- A thumb-turned cam that sets how far a leaf spring is bent: five settings and one that releases it.
- It turns on a 3.85 mm pin through the eye of a fixed rod. The eye is of 3 mm wire, 10 mm across outside; the rod runs down from it through the spring's middle.
- The spring is 10.5 mm wide. Measured down from the pin's axis, its top lies at 11.2 mm in the first setting, with 14 N on it, and rises to 7.4 mm when released. Its rate is 3.7 N/mm.
- Each setting should bend it about 1.8 mm further.
- Settings must hold without a separate catch, be felt through gloves and be marked.
- Splashed with gritty compound. 2,000 a year.

Flats hold themselves: to leave one, the dial must tip over a corner and bend the spring further. The first flat ends 4.5 mm off centre at its nearer corner, so 14 N × 4.5 mm, felt at a 20 mm radius, takes about 3 N.

The flats stand 11.2, 13.1, 14.8, 16.6 and 18.5 mm from the pin. The back stands at most 7.5 mm away, which all but frees the spring.

A solid cam would need a milled slot for the rod's eye. Instead I fold 1.2 mm stainless 304 into two cheeks, 6.5 mm over the outside. They straddle the 3 mm eye with 4.1 mm between them, and press the spring on both sides of the rod. The fold is bent at one thickness inside and joins the cheeks only at the upper back. The corners between the flats are rounded by 0.5 mm.

Five shallow ticks on one cheek mark the flats.

The model, in FreeCAD:

```python
"""Dial. A folded cam: five flats at rising distances from the rivet, and its back to release the spring."""

import FreeCAD as App
import Part
from FreeCAD import Vector

SHEET = 1.2  # stainless sheet, bent at a radius of one thickness
DIAL_FLATS = [(-5, -11.2), (7.6, -11.2), (14.8, -2.8), (14.8, 7.7), (8, 17.5), (-5, 19.5)]  # y, z from the rivet
DIAL_W, DIAL_CORNER, FOLD_Y, FOLD_Z = 6.5, 0.5, -7.5, 9
RIVET_HOLE = 4
DIAL_TOP = DIAL_FLATS[-1][1]
DIAL_TICKS = [[((a[0] + b[0]) / 2 * part, (a[1] + b[1]) / 2 * part) for part in (0.65, 0.88)] for a, b in zip(DIAL_FLATS, DIAL_FLATS[1:])]  # the ends of a plain tick toward the middle of each flat
TICK_W, TICK_DEPTH = 0.2, 0.3


def dial_cheek(back):
    points = [Vector(-DIAL_W, y, z) for y, z in DIAL_FLATS]
    flats = Part.Face(Part.makePolygon(points + points[:1])).extrude(Vector(2 * DIAL_W, 0, 0))
    corners = [e for e in flats.Edges if e.BoundBox.XLength > DIAL_W and e.CenterOfMass.z < DIAL_TOP - 0.01]
    flats = flats.makeFillet(DIAL_CORNER, corners)
    fold = Part.makeBox(
        2 * DIAL_W, DIAL_FLATS[0][0] - back, DIAL_TOP - FOLD_Z, Vector(-DIAL_W, back, FOLD_Z)
    )
    rivet = Part.makeCylinder(RIVET_HOLE / 2, 2 * DIAL_W, Vector(-DIAL_W, 0, 0), Vector(1, 0, 0))
    return flats.fuse(fold).removeSplitter().cut(rivet)


def rounded_block(inset):
    block = Part.makeBox(
        DIAL_W - 2 * inset,
        2 * DIAL_TOP - FOLD_Y - 2 * inset,
        2 * DIAL_TOP,
        Vector(-DIAL_W / 2 + inset, FOLD_Y + inset, -DIAL_TOP),
    )
    uprights = [e for e in block.Edges if e.BoundBox.ZLength > DIAL_TOP]
    return block.makeFillet(2 * SHEET - inset, uprights)


part = rounded_block(0).cut(rounded_block(SHEET)).common(dial_cheek(FOLD_Y))

for (y0, z0), (y1, z1) in DIAL_TICKS:
    start, end = Vector(DIAL_W / 2, y0, z0), Vector(DIAL_W / 2, y1, z1)
    along = (end - start).normalize() * (TICK_W / 2)
    side = Vector(0, -along.z, along.y)
    outline = Part.Wire([
        Part.Arc(start + side, start - along, start - side).toShape(),
        Part.LineSegment(start - side, end - side).toShape(),
        Part.Arc(end - side, end + along, end + side).toShape(),
        Part.LineSegment(end + side, start + side).toShape(),
    ])
    tick = Part.Face(outline).extrude(Vector(-TICK_DEPTH, 0, 0))
    part = part.cut(tick)

result = part.removeSplitter()
Part.show(result)
```
